An operator turns this part by hand to let air into a running vacuum pump, and turns it back to shut the air off.

It screws onto a fixed upright post. Measure heights from the post's top face, which has a 6 mm air hole in its centre. The post has an M27 × 1.5 outside thread from -2 to -11.5, and below it an O-ring, 25 × 1.8, in a groove 24.9 in diameter from -11.5 to -14.5. The ring's rubbing must hold the setting against vibration. Below that the post is 27 in diameter down to -23.

A plunger 16 in diameter closes the hole. When shut, it fills the height from 0 to +6. It hangs from the knob by a 5 mm stem, with an M5 nut that can sit anywhere from +10 to +20. Full opening is 3 mm of lift. The air must not be throttled before the hole. 500 a year.

The knob is a cap with an inside thread, turned from brass bar and nickel plated. Two turns of the 1.5 mm pitch give the 3 mm of lift.

Its roof lies on the plunger at +6 and is 6 mm thick, so the nut sits at +12. The stem passes through a 5.2 mm hole. Around it, eight 4 mm holes on a 21 mm circle let the air in, and clear the 16 mm plunger by 0.5 mm. Four 3 mm holes would have only the area of the 6 mm hole below, and would throttle the air: with vacuum under the hole, about a fifth of its flow would be lost. The eight have 3.6 times the hole's area, which cuts the loss to about 2%.

Under the thread, a skirt with a smooth 28 mm bore reaches down to -19. It squeezes the O-ring by about 0.25 mm, and still covers it when the knob is 3 mm up, so the setting holds at both ends.

The outside is 34 mm and knurled for fingers, with a 39 mm brim at the top. Knurl, bore and thread are cut in one chucking.

CAD program (CadQuery, mm):

```python
"""Ballast knob. Its barrel is knurled. The post's top face lies at z = 120."""

import cadquery as cq

FINE = 1.5
EDGE = 1
AIR_PCD = 21
VENT_D = 4
KNOB_D, KNOB_BRIM_D, KNOB_LOW, KNOB_TOP = 34, 39, 101, 132
KNOB_ROOF, STEM_HOLE_D, SKIRT_BORE, SKIRT_TOP = 126, 5.2, 28, 109
KNOB_THREAD = (27, FINE, SKIRT_TOP, KNOB_ROOF)


def female_thread(d, pitch, mouth, shoulder):
    """The profile from a thread's mouth to its relief."""
    end = shoulder - 2 * pitch
    return [(d / 2, mouth), (d / 2, end), (d / 2 + 0.25, end), (d / 2 + 0.25, shoulder)]


r, brim, skirt, hole = KNOB_D / 2, KNOB_BRIM_D / 2, SKIRT_BORE / 2, STEM_HOLE_D / 2
outside = [(r, KNOB_LOW), (r, KNOB_TOP - 4), (brim, KNOB_TOP - 3), (brim, KNOB_TOP - 1), (r - 3, KNOB_TOP), (hole, KNOB_TOP)]
inside = [(hole, KNOB_ROOF), *reversed(female_thread(*KNOB_THREAD)), (skirt, SKIRT_TOP), (skirt, KNOB_LOW + EDGE), (skirt + EDGE / 2, KNOB_LOW)]

knob = (
    cq.Workplane("XZ")
    .polyline(outside + inside)
    .close()
    .revolve(360, (0, 0), (0, 1))
    .faces("<Z")
    .edges(cq.selectors.RadiusNthSelector(-1))
    .fillet(1)
)
vents = (
    cq.Workplane("XY", origin=(0, 0, KNOB_ROOF))
    .polarArray(AIR_PCD / 2, 0, 360, 8)
    .circle(VENT_D / 2)
    .extrude(KNOB_TOP - KNOB_ROOF)
)

result = knob.cut(vents)
```
